In front of the steam-heated plate of a steriliser's door sits a painted steel liner, and in front of that a plastic cover. Find a way to keep the plate's heat, up to 138 °C, off the liner.

The plate is 278 mm across. Its outer ring, from 238 mm outward, comes within 4 mm of the liner; further in it is dished away. At assembly the plate is turned on its central stud to set the gasket, so it must not rub on anything, and it may come up to 1 mm nearer.

The stud is 20 mm thick where it leaves the liner and thickens to 24 mm 6 mm further back. Four screw heads, 8 mm across and 3.1 mm high, stand on the liner 100 mm left and right of the stud, 22.1 mm above and below it. Seen from the front, the liner has two openings centred on the stud's height: one for the latch, 62 mm high, from 130 mm right of the stud outward, and one for the hinge, 105 mm high, from 136 mm left of it outward. One set per machine, 1,500 machines a year.

The narrow ring is where heat crosses most easily: only 4 mm to the liner, of which 1 mm must stay free for setting the gasket. That leaves 3 mm for insulation, its glue and some play. A 3 mm felt would take it all: with the plate 1 mm nearer they would touch, and the glue's thickness would make them rub. So the felt is 2 mm thick, which leaves nearly 1 mm clear. A flat disc of glass-fibre felt stands 138 °C, and is glued to the liner so that the plate can turn without dragging it.

At 276 mm across, the disc covers all but the last millimetre of the plate's edge, except at the latch. It runs across the dished middle as well, since one disc is simpler to cut and place than a ring.

At the latch's opening a full disc would stand up to 8 mm past the liner, where no glue would hold it and it could lift against the turning plate. So the outline has a notch there, 64 mm high and reaching in to 129 mm from the centre, which keeps the felt's edge 1 mm back on the liner. At the hinge only 2 mm overhangs, no more than the felt's own thickness, and may stay.

The central hole is 25 mm, 2.5 mm clear of the stud all round. Four 10 mm holes leave 1 mm round the screw heads; without them the felt would not lie flat on the liner. A steel-rule die cuts outline and holes in one stroke.

The model, in build123d:

```python
"""Door felt."""

from build123d import *

Z = Vector(0, 0, 1)
UP = (Align.CENTER, Align.CENTER, Align.MIN)
CUT = Mode.SUBTRACT
CX = 170
CZ = 215
BAR_T = 19.2
BAR_GAP = 25
BAR_SCREW_X = (70, 270)
NECK_D = 24
FELT_D = 276
FELT_T = 2  # the plate may come within 3 mm of the liner
NOTCH_X, NOTCH_H = 129, 64  # where the liner is open for the latch
BAR_SCREWS = [(x, CZ + s * (BAR_GAP + BAR_T) / 2) for x in BAR_SCREW_X for s in (-1, 1)]


def facing(point, way, x_dir=None):
    return Plane(Vector(point), x_dir=x_dir, z_dir=way).location if x_dir else Plane(Vector(point), z_dir=way).location


def rods(d, way, length, points, mode=Mode.ADD):
    with Locations(*[facing(p, way) for p in points]):
        Cylinder(d / 2, length, align=UP, mode=mode)


def holes(d, way, depth, points):
    rods(d, way, depth, points, CUT)


def turned(*steps):
    """Steps (diameter, from, to) along z."""
    for d, start, end in steps:
        rods(d, Z, end - start, [(0, 0, start)])


with BuildPart() as part:
    turned((FELT_D, 0, FELT_T))
    holes(NECK_D + 1, Z, FELT_T, [(0, 0)])
    holes(10, Z, FELT_T, [(x - CX, z - CZ) for x, z in BAR_SCREWS])
    with Locations((NOTCH_X, 0, 0)):
        Box(FELT_D / 2, NOTCH_H, FELT_T, align=(Align.MIN, Align.CENTER, Align.MIN), mode=CUT)

result = part.part
```
